- Purpose: one of three pins on which an operator sets a wafer pod, so that it always lands in the same place.
- Datum: the pod's seating plane, on the pin's axis.
- Above it the SEMI E57 standard asks for a pin 12 mm across and 13 mm high with a rounded top, which slides into a groove in the pod.
- Below it is a milled aluminium plate 8 mm thick, its top face 8 mm under the datum, with a tapped M8 hole right through it on the pin's axis. Under the plate 5 mm is free.
- At assembly the three pins must be brought to one level, and a worn pin must be replaceable from above.
- Load: a 10 kg pod. Allow 100 N sideways at the tip of one pin when a pod is set down badly.
- Clean room air, wiped with diluted isopropanol; no coating that could flake.
- 180 a year.

A pod slides on this pin each time it is set down, and a coating could flake, so it is bare stainless steel. Grade 303 turns easily, and passivation cleans its surface.

All of it but two flats is round, so it comes off the lathe in one piece. The top is the standard's 12 mm pin, 13 mm high, with a 5.9 mm radius that leads the pod's groove onto it. A 15 mm collar fills the 8 mm between seating plane and plate. Shims under the collar set the height.

An M8 stud 10 mm long goes through the plate and ends 2 mm below it. A 2 mm undercut lets the collar seat fully. Two flats, 13 mm across, take a spanner from above; the lowest 2 mm of the collar stays round for a full seat.

With 100 N at the tip, 23 mm above the undercut's lower end, its 6.2 mm section would see 2,300 / 23.4 = 98 N/mm² even without the collar's help. That is well below yield.

CAD program (OpenSCAD, mm):

```openscad
// Pod pin. SEMI E57 kinematic pin; shims under its collar set its height.

$fn = 96;

eps = 0.01;

POD_Z = 900;  // SEMI E15.1 pod seating height
DOCK_TOP = 892;

// Diameter and height by SEMI E57; the thread fits the plate's M8 hole
POD_PIN_D = 12;
POD_PIN_H = 13;
POD_PIN_THREAD = 8;

seat = DOCK_TOP - POD_Z;
stud = POD_PIN_THREAD / 2;
pin = POD_PIN_D / 2;
collar = 7.5;
tip = seat - 10;
neck = stud - 0.9;
crown = pin - 0.1;  // radius of the rounded top

module pod_pin() {
    difference() {
        rotate_extrude()
            polygon(concat(
                [[0, tip], [stud - 0.8, tip], [stud, tip + 0.8], [stud, seat - 2],
                 [neck, seat - 2], [neck, seat], [collar, seat], [collar, 0], [pin, 0]],
                [for (a = [0 : 3 : 90])
                    [pin - crown + crown * cos(a), POD_PIN_H - crown + crown * sin(a)]],
                [[0, POD_PIN_H]]
            ));

        // spanner flats
        for (a = [0, 180])
            rotate([0, 0, a])
                translate([collar - 1, -9, seat + 2])
                    cube([10 - collar, 18, -seat - 2 + eps]);
    }
}

pod_pin();
```
